The ankle of a leg brace rocks through 5° at each step on this part, which joins a forked body to a hardened steel stirrup 6.35 mm thick with a ground 10 mm eye. Measured from the fork's inner face, there is a cheek 2.7 mm thick with a 10 mm bore, a slot 6.6 mm wide for the stirrup, and an outer cheek with a blind 10 mm seat that ends at 12 mm, followed by an M3 thread on the same axis; nothing may stand out of the inner face, which is next to the leg. The ankle's stop loads the joint with 9.2 kN, grease and sweat are both present, and 40 are needed a year.

The load is high for a small joint, and the motion is slow. In the stirrup's eye, 9.2 kN over 10 × 6.35 mm is 145 MPa, which soft steel would not bear for long while it rubs. The pivot is therefore 420 stainless, turned, hardened to 52 HRC and ground to 9.97 mm, which leaves 0.03 mm for grease.

It is 12 mm long, so both cheeks carry it and it stops on the blind seat. An M3 screw through its 3.4 mm bore draws it home, and the countersink takes the head flush with the inner face. The bore costs little strength: 69 mm² remain, and two shear planes see 9,200 / 138 = 67 MPa. The countersink ends 1.7 mm deep, before the first shear plane at 2.7 mm.

Chamfers of 0.3 mm at both ends guide it through the cheek and the eye.

The part in FreeCAD (millimetres):

```python
"""Ankle pivot. A hardened, ground and greased bush, which a screw draws on to its seat. The stop puts 9.2 kN on it: 145 MPa in the stirrup's ground eye."""

import FreeCAD as App
import Part
from FreeCAD import Vector

CLEARANCE = {2: 2.4, 2.5: 2.9, 3: 3.4, 4: 4.5, 5: 5.5, 6: 6.6, 10: 10.5}
FLAT_HEAD = 2.24  # ISO 10642: head over thread
ANKLE_PIN_D, ANKLE_PIN_LENGTH, ANKLE_PIN_PLAY = 10, 12, 0.03  # it ends in a blind seat in the outer cheek


def corners(profile):
    """(r, z) round a half section that is given as (diameter, z) or (diameter, z, chamfer)."""
    points, out = [Vector(p[0] / 2, 0, p[1]) for p in profile], []
    for k, p in enumerate(profile):
        sides = (points[k - 1], points[(k + 1) % len(points)]) if len(p) > 2 else ()
        out += [points[k] + (q - points[k]).normalize() * p[2] for q in sides] or [points[k]]
    return [(p.x, p.z) for p in out]


def half_section(profile):
    points = [Vector(r, 0, z) for r, z in corners(profile)]
    return Part.Face(Part.makePolygon(points + points[:1]))


def ankle_pivot_section(d):
    return [(CLEARANCE[3], -ANKLE_PIN_LENGTH), (d, -ANKLE_PIN_LENGTH, 0.3), (d, 0, 0.3), (FLAT_HEAD * 3, 0), (CLEARANCE[3], (CLEARANCE[3] - FLAT_HEAD * 3) / 2)]


pivot = half_section(ankle_pivot_section(ANKLE_PIN_D - ANKLE_PIN_PLAY)).revolve(Vector(0, 0, 0), Vector(0, 0, 1), 360)

result = pivot
Part.show(result)
```
